A 415 g camera robot runs on two endless treads over hard floors and short carpet, indoors, so 200,000 are needed a year. Each tread goes round two wheels of 13 mm radius, 80 mm apart, with the floor 16 mm below their axles; the idler leaves 26 mm between its flanges and has a middle groove that narrows from 13.8 mm at the rim to 12.8 mm at 11.7 mm radius, and the driving wheel has 12 tooth grooves of the same depth, each closed at one end only, 6.4 mm from the middle, and open by turns to the inner and the outer side. There is no tensioner, so the tread must keep itself tight, pull with 2 N without skipping, and be fitted by hand.

With no tensioner, the belt's own stretch has to do the work. It is moulded for wheels 78.3 mm apart and stretched to 80, which is 1.4%. A band 25.8 x 1.5 mm of 65 Shore A natural rubber then pulls 38.7 x 0.014 x 5.5 = 3 N in each run, more than the 2 N drive force, and still goes on by hand.

Thirty-four inner teeth, 11.8 mm wide at the band, 10.8 mm at the tip and 1.2 mm high, sit at 7.25 mm pitch when stretched, which suits 12 grooves round the wheel. They leave 0.5 mm to the closed ends of the driving wheel's grooves, which guide them from both sides by turns, and 1 mm each side in the idler's. Each tooth has a lug outside it, so the thin band between them does the bending. The lugs fill the 1.5 mm from band to floor and narrow to 15 mm at the top.

Teeth and lugs run across the belt, so a press mould can part in its middle plane. The band's edges are chamfered by 0.7 mm.

The part in CadQuery (millimetres):

```python
"""Tread. Endless rubber belt of 65 Shore A, lying along x about its middle. It is drawn unstretched, so its ends lie in the wheels."""

import math
import cadquery as cq

AXLE_Y, AXLE_Z = 40, 16
TREAD_W = 25.8
TREAD_T = 1.5
TREAD_EDGE = 0.7
TREAD_SPAN = 2 * AXLE_Y - 1.7
WHEEL_R = 13
LUGS, LUG_L, LUG_W, LUG_TOP_W = 34, 5.2, 21, 15
TOOTH_H = 1.2
TOOTH_ROOT = 2.6
TOOTH_TIP = 1.6
TOOTH_W = 12


def tread_places():
    """Each lug's place round the tread: its origin on the wheels' line of centres, x outward."""
    r = WHEEL_R + TREAD_T / 2
    half = TREAD_SPAN + math.pi * r
    places = []
    for k in range(LUGS):
        turn, s = divmod((k * 2 * half / LUGS + math.pi * r / 2) % (2 * half), half)
        bend = min(s, math.pi * r)
        places.append(
            cq.Location((0, 0, 0), (0, 0, 1), 180 * turn)
            * cq.Location((TREAD_SPAN / 2 - (s - bend), 0, 0), (0, 0, 1), math.degrees(bend / r) - 90)
        )
    return places


def slot(r):
    """A block as wide as the tread, with ends of radius r about the wheels' centres."""
    return cq.Workplane("XY", origin=(0, 0, -TREAD_W / 2)).slot2D(TREAD_SPAN + 2 * r, 2 * r).extrude(TREAD_W)


back = WHEEL_R + TREAD_T
lug = cq.Workplane("YZ")
for r, length, w in ((back - 0.5, LUG_L + 0.3, LUG_W + 1), (AXLE_Z - 0.6, LUG_L - 0.3, LUG_W - 1), (AXLE_Z, LUG_L - 1.2, LUG_TOP_W)):
    lug = lug.copyWorkplane(cq.Workplane("YZ", origin=(r, 0, 0))).rect(length, w)
lug = lug.loft(ruled=True).intersect(cq.Workplane("XY").cylinder(2 * TREAD_W, AXLE_Z + 0.01))

tread = slot(back).faces("|Z").edges().chamfer(TREAD_EDGE).cut(slot(WHEEL_R))

tooth_l = TOOTH_H + 0.2
less = tooth_l * (TOOTH_ROOT - TOOTH_TIP) / TOOTH_H
tooth = (
    cq.Workplane(cq.Plane(origin=(WHEEL_R + 0.2, 0, 0), xDir=(0, 1, 0), normal=(-1, 0, 0)))
    .rect(TOOTH_ROOT, TOOTH_W)
    .workplane(offset=tooth_l)
    .rect(TOOTH_ROOT - less, TOOTH_W - less)
    .loft(ruled=True)
)

shapes = [shape.val().moved(place) for place in tread_places() for shape in (lug, tooth)]
result = cq.Workplane(obj=tread.val().fuse(*shapes).clean())
```
